Join a stepper's shaft to a lead screw, 2,000 times a year. The joint turns at 600 rpm and passes up to 1.1 N·m. It must also carry the screw's end sideways, since there is no other bearing there. Thrust is taken elsewhere.

Count along the axis from the screw's end, positive toward the motor. The screw is 8 mm over its thread. It has two sunk flats at right angles, each 3 mm from the axis and 5 mm long, centred at −10 mm. The motor's shaft begins at +1.2 mm; it is 6.35 mm in diameter, with one flat that leaves 5.8 mm and runs 15 mm back from the tip.

The motor's plate stands at +14 mm and has a 20 mm hole through which the joint is fitted. At the end of its travel the slide's table brings two screw heads to −16 mm. Nothing may stick out that could catch. The fitter has hex keys only.

Because the motor's bearings must also hold the screw's end, the joint is a rigid sleeve; a flexible one would let that end wander. Its two bores have to be in line, so outside and bores are turned in one chucking from 6061-T6 bar.

The sleeve is 25 mm long. An 8 mm bore runs 15 mm deep for the screw, and the remaining 10 mm is bored 6.35 mm for the shaft. That leaves 4 mm to the motor's plate and 1 mm to the table's screw heads.

Four M4 set screws sit in two rows at right angles, 5 mm from each end. Two land in the screw's flats; one of the other two lands on the shaft's flat. At 1.1 N·m the force at the shaft's surface is 1,100 / 3.18 = 346 N.

The 17.5 mm diameter passes the 20 mm hole and hides all the set screws. At a screw's rim, 2 mm beside its axis, the sleeve's surface lies at √(8.75² − 2²) = 8.52 mm. A 5 mm long one standing on a flat at 3 mm ends at 8 mm; the one on the shaft's round side ends at 3.175 + 5 = 8.175 mm, 0.34 mm below the surface. With a 16.5 mm outside the surface there would lie at 8.00 mm, so that screw's rim would stand out 0.17 mm and could catch.

The part in build123d (millimetres):

```python
"""Coupling. A rigid sleeve: the lead screw enters at z = 0, the NEMA 23 shaft at the other end; both bores are H7. The screw's end, from which the brief counts, is at z = 15."""

import math
from build123d import *

CHAMFER = 0.5
THREAD_D = 8
COUPLING_D = 17.5  # hides the set screws
COUPLING_L = 25
SCREW_SOCKET = 15  # depth of the lead screw's bore
SET_SCREW, SET_SCREW_INSET, SET_SCREW_ROWS = (4, 5), 5, (90, 180)
SHAFT_D = 6.35
ON_END = (Align.CENTER, Align.CENTER, Align.MIN)


def polar(radius, angle):
    return radius * math.cos(math.radians(angle)), radius * math.sin(math.radians(angle))


def set_screw_places(z):
    """Frames on the coupling's axis whose z points out through each set screw's hole."""
    return [Plane(origin=(0, 0, z), z_dir=(*polar(1, row), 0)).location for row in SET_SCREW_ROWS]


with BuildPart() as coupling:
    Cylinder(COUPLING_D / 2, COUPLING_L, align=ON_END)
    Hole(SHAFT_D / 2)
    Cylinder(THREAD_D / 2, SCREW_SOCKET, align=ON_END, mode=Mode.SUBTRACT)
    chamfer(coupling.edges().group_by(Axis.Z)[0] + coupling.edges().group_by(Axis.Z)[-1], CHAMFER)
    with Locations(*set_screw_places(SET_SCREW_INSET), *set_screw_places(COUPLING_L - SET_SCREW_INSET)):
        Cylinder(SET_SCREW[0] / 2, COUPLING_D, align=ON_END, mode=Mode.SUBTRACT)

result = coupling.part
```
